A robot carriage rides above a fixed cover while its guide blocks run underneath. One of these parts joins each block to the carriage round the cover's edge.

- Datum: rail axis and block top, with x outward. The block is 100 mm wide, with six M10 threads at x ±41 mm and 0 and ±50 mm lengthwise. Its outer side, at x 50, is the reference edge.
- The cover ends at x 60, with its underside 37 mm up. Under a person it may sag 5 mm.
- The carriage's seat is 53 mm up and its edge is at x 175. M16 × 45 screws come down at x 92 and 150, ±44 mm lengthwise, and reach 31.5 mm below the seat.
- Load at the rail axis: 23 kN, and 72 kN in a hard stop.
- The position must repeat after removal.
- 240 a year.

The only way up is outside the cover, so the section is a step: a low arm over the block and a tall foot beyond the cover. The arm is 29 thick, which leaves 8 under the cover for its sag. The foot starts at x 72, 12 clear of the edge.

The weakest place is the outer row of M10 counterbores. There 72 kN × 41 mm on about 12,800 mm³ gives 230 MPa, so I take S355. It is milled from flat bar on both faces, because the two seats must be parallel.

A 4 mm lip at x 50 meets the block's reference edge and sets the saddle square. The M10 heads sink 11 deep. The M16 threads begin 10 below the top, so that the screws have some length to stretch and stay tight. Two 8 mm dowel holes, reamed with the carriage in place, make the position repeat.

The model, in FreeCAD:

```python
"""Saddle. Reaches from under the carriage plate down past the cover's edge, and inward onto its guide block."""

import math
import FreeCAD as App
import Part
from FreeCAD import Vector

SIDES = (-1, 1)
PITCH = {5: 0.8, 6: 1, 8: 1.25, 10: 1.5, 12: 1.75, 16: 2, 20: 2.5, 24: 3} | {22: 1.5, 120: 2}  # the last two are fine threads, not used here
CLEAR = {5: 5.5, 6: 6.6, 8: 9, 10: 11, 12: 13.5, 16: 17.5}
RUN_OUT = 3  # pitches drilled past a blind thread
DRILL_POINT = 118
DOWEL_D = 8
DOWEL_PRESS = 0.02  # the hole that keeps a dowel is reamed so much under size, the other one H7
SEAT_Z = 555
BLOCK_H = 48
BLOCK_W = 100
BLOCK_HOLES = [(s * 41, y) for s in SIDES for y in (-50, 0, 50)]
CAR_Z = 655
SADDLE_L = 140
SADDLE_ARM = 29
SADDLE_LET_IN = 1
SADDLE_IN, SADDLE_STEP, SADDLE_OUT = -58, 72, 172  # outward from the rail
SADDLE_ROOT_R = 3
SADDLE_LIP = 4
SADDLE_Z = SEAT_Z + BLOCK_H
SADDLE_H = CAR_Z + SADDLE_LET_IN - SADDLE_Z
SADDLE_BOLTS = [(x, t * 44) for x in (92, 150) for t in SIDES]
SADDLE_DOWELS = [(92, 18), (150, -18)]
SADDLE_RELIEF = 10  # plain above the thread, so that a plate screw stretches over 1.5 diameters
SADDLE_TAPS = [(16, [(x, y, SADDLE_H - SADDLE_RELIEF) for x, y in SADDLE_BOLTS], 26)]  # diameter, places, depth
SADDLE_BORE_D, SADDLE_BORE_DEPTH = 18, 11  # for M10 heads


def tap(shape, rows):
    """Cuts tapped holes, plain at the major diameter; under a blind one lies the tap drill's run-out and point."""
    for d, places, depth in rows:
        core, drilled = (d - PITCH[d]) / 2, depth + RUN_OUT * PITCH[d]
        point = core / math.tan(math.radians(DRILL_POINT / 2))
        for x, y, z in places:
            shape = shape.cut(Part.makeCylinder(d / 2, depth, Vector(x, y, z - depth)))
            shape = shape.cut(Part.makeCylinder(core, drilled, Vector(x, y, z - drilled)))
            shape = shape.cut(Part.makeCone(0, core, point, Vector(x, y, z - drilled - point)))
    return shape


def rounds(shape, places, *steps):
    """Cuts cylinders about z at each place, each (diameter, from, to)."""
    for x, y in places:
        for d, low, high in steps:
            shape = shape.cut(Part.makeCylinder(d / 2, high - low, Vector(x, y, low)))
    return shape


underside = [(SADDLE_IN, 0), (BLOCK_W / 2, 0), (BLOCK_W / 2, -SADDLE_LIP), (SADDLE_OUT, -SADDLE_LIP)]
outline = underside + [(SADDLE_OUT, SADDLE_H), (SADDLE_STEP, SADDLE_H), (SADDLE_STEP, SADDLE_ARM), (SADDLE_IN, SADDLE_ARM)]
section = Part.makePolygon([Vector(x, -SADDLE_L / 2, z) for x, z in outline + outline[:1]])
saddle = Part.Face(section).extrude(Vector(0, SADDLE_L, 0))
root = [e for e in saddle.Edges if e.CenterOfMass.distanceToPoint(Vector(SADDLE_STEP, 0, SADDLE_ARM)) < 0.01]
saddle = saddle.makeFillet(SADDLE_ROOT_R, root)

below = -SADDLE_LIP - 1
saddle = rounds(
    saddle,
    BLOCK_HOLES,
    (SADDLE_BORE_D, SADDLE_ARM - SADDLE_BORE_DEPTH, SADDLE_ARM),
    (CLEAR[10], below, SADDLE_ARM),
)
saddle = rounds(saddle, SADDLE_DOWELS, (DOWEL_D - DOWEL_PRESS, below, SADDLE_H + 1))
saddle = rounds(saddle, SADDLE_BOLTS, (CLEAR[16], SADDLE_H - SADDLE_RELIEF, SADDLE_H))
saddle = tap(saddle, SADDLE_TAPS)

result = saddle.removeSplitter()
Part.show(result)
```
